Where a drone's leg meets its skid, one fitting holds both. Measured from the skid's axis, up the leg:

- The skid is a 12 mm tube, level, 13 mm above the ground. It has a 3.2 mm hole through its middle, square to both skid and leg.
- The leg is a 22 mm thin-walled tube that leans 19 degrees sideways. It ends 14 mm up and has a 3.2 mm hole 28 mm up, parallel to the skid's hole.
- The skid must neither slide nor turn, and either tube must be replaceable in the field without glue.
- A hard landing brings 169 N up through the fitting. The skid springs meanwhile, so at least 4.5 mm must stay clear underneath.
- Wet grass and grit; 300 a year.

Two tubes must be gripped and let go again, so the tee is a slit clamp in 6061-T6. It is bored 22.1 mm for the leg on the lathe; then the heel is milled along the skid's 12.1 mm seat.

The heel is round, with a radius of only 7.5 mm about the skid. That leaves 5.5 mm to the ground and a wall of about 1.4 mm under the skid. From there the flanks widen to the 27 mm barrel, which grips 26 mm of leg.

A 1 mm slit runs from the skid's axis up through the barrel. Bolts at 10 and 28 mm draw it shut. The lower one passes between skid and leg; the upper one goes through the leg's hole.

Once the leg stops the barrel from closing, those two can't squeeze the heel. So a third bolt goes through heel and skid, on sunk seats 15 mm apart. It grips the skid and keeps it from sliding or turning.

The part in OpenSCAD (millimetres):

```openscad
// Skid tee.

$fn = 96;
eps = 0.01;

M3_CLOSE = 3.2;
CLAMP_GAP = 0.1;  // on the diameter of a clamped tube
SLIT = 1;  // the slit that its bolts draw shut
LOWER_Z = 428;
LEG_LEAN = 19;
LEG_D = 22;
LEG_TUBE_L = 395;
TIP_D = 26;
SKID_D = 12;
SKID_Z = TIP_D / 2;
LEG_L = (LOWER_Z - SKID_Z) / cos(LEG_LEAN);
FITTING_D = 27;
SPOT_D = 7;  // flat seats for the leg bolts and their nuts
SPOT_GRIP = 25;
LEG_TUBE_TOP = 30;
TEE_TOP = 40;
TEE_HEEL_R = 7.5;  // the heel stays 5.5 off the ground, so that skid and tips take the landing
TEE_SHOULDER = 5;
TEE_BOLTS = [10, 28];
HEEL_SPOT_D = 10;  // seats for the bolt through heel and skid that keeps the skid centred; the tee's three bolts take 0.5 N m
HEEL_GRIP = 15;
TEE_FLOOR = LEG_L - LEG_TUBE_TOP - LEG_TUBE_L;

// The room of a cross hole along z, spot-faced at both ends.
module leg_bolt_hole(spot = SPOT_D, grip = SPOT_GRIP) {
    cylinder(d = M3_CLOSE, h = FITTING_D, center = true);
    for (side = [0, 1])
        mirror([0, 0, side])
            translate([0, 0, grip / 2])
                cylinder(d = spot, h = FITTING_D - grip);
}

// The tee seen along its skid: a round heel, and flanks that run out from it past the barrel.
module tee_side() {
    corner_x = FITTING_D / 2 + 1;
    hull() {
        circle(r = TEE_HEEL_R);
        translate([-corner_x, TEE_SHOULDER])
            square([2 * corner_x, TEE_TOP - TEE_SHOULDER]);
    }
}

bore = (LEG_D + CLAMP_GAP) / 2;
r = FITTING_D / 2;

difference() {
    intersection() {
        rotate_extrude()
            polygon([
                [0, -r], [r, -r], [r, TEE_TOP - 3], [r - 1, TEE_TOP],
                [bore + 0.5, TEE_TOP], [bore, TEE_TOP - 0.5],
                [bore, TEE_FLOOR], [0, TEE_FLOOR]
            ]);
        rotate([90, 0, 90])
            linear_extrude(2 * FITTING_D, center = true)
                difference() {
                    tee_side();
                    circle(d = SKID_D + CLAMP_GAP);
                }
    }
    for (z = TEE_BOLTS)
        translate([0, 0, z])
            rotate([-90, 0, 0])
                leg_bolt_hole();
    rotate([-90, 0, 0])
        leg_bolt_hole(HEEL_SPOT_D, HEEL_GRIP);
    translate([-FITTING_D, -SLIT / 2, 0])
        cube([2 * FITTING_D, SLIT, TEE_TOP + eps]);
}
```
